This part closes the wiring opening under a robot's base. Datum: the floor of the recess it lies in, centred on the robot's vertical axis. The recess is 194 mm in diameter and 5.5 mm deep; beyond that comes the cell's table, which nothing may touch. The opening is 160 mm across. Round it runs an O-ring, 168 mm bore and 1.5 mm cord, in a groove 1.15 mm deep in the recess floor. Eight M4 threads lie on a 182 mm circle, the first at 22.5°; their button heads are 2.2 mm high. The threads run through into the base outside the O-ring, so the screws go in with thread locker, which seals them, and get it afresh each time the cover has been off. The part carries no load but the seal's push, and must keep out dust and splashes to IP54. It comes off when the base is rewired. Make 400 a year.

The depth of the recess settles the thickness: 5.5 mm less the 2.2 mm heads leaves 3.3 mm, so a 3 mm sheet stays 0.3 mm clear of the table. The O-ring needs a flat face to squeeze it from 1.5 to 1.15 mm, and with screws only 70 mm apart 3 mm of aluminium is stiff enough. 5052 resists corrosion without a coating.

A flat disc with plain holes is laser cut and deburred, with nothing left to machine since the groove is in the base. The disc is 193 mm across, 0.5 mm clear of the recess all round. Its eight 4.5 mm holes leave 3.2 mm to the edge.

CAD program (FreeCAD, mm):

```python
"""Base cover."""

import math

import FreeCAD as App
import Part
from FreeCAD import Vector


def sin(angle):
    return math.sin(math.radians(angle))


def cos(angle):
    return math.cos(math.radians(angle))


def polar(radius, angle):
    return radius * cos(angle), radius * sin(angle)


CLEAR = {2.5: 2.9, 3: 3.4, 4: 4.5, 5: 5.5, 6: 6.6, 8: 9, 10: 11}


class Bolts:
    """A bolt circle."""

    def __init__(self, count, d, circle, start=0):
        self.count = count
        self.d = d
        self.circle = circle
        self.start = start

    @property
    def angles(self):
        return [self.start + k * 360 / self.count for k in range(self.count)]

    @property
    def spots(self):
        return [polar(self.circle / 2, a) for a in self.angles]


BASE_RECESS = (194, 5.5)  # keeps the cover and its screws off the table
BASE_COVER = (BASE_RECESS[0] - 1, 3)
BASE_COVER_BOLTS = Bolts(8, 4, 182, 22.5)


def make_base_cover():
    cover = Part.makeCylinder(BASE_COVER[0] / 2, BASE_COVER[1])
    holes = [
        Part.makeCylinder(CLEAR[BASE_COVER_BOLTS.d] / 2, BASE_COVER[1] + 2, Vector(x, y, -1))
        for x, y in BASE_COVER_BOLTS.spots
    ]
    return cover.cut(holes)


result = make_base_cover()
Part.show(result)
```
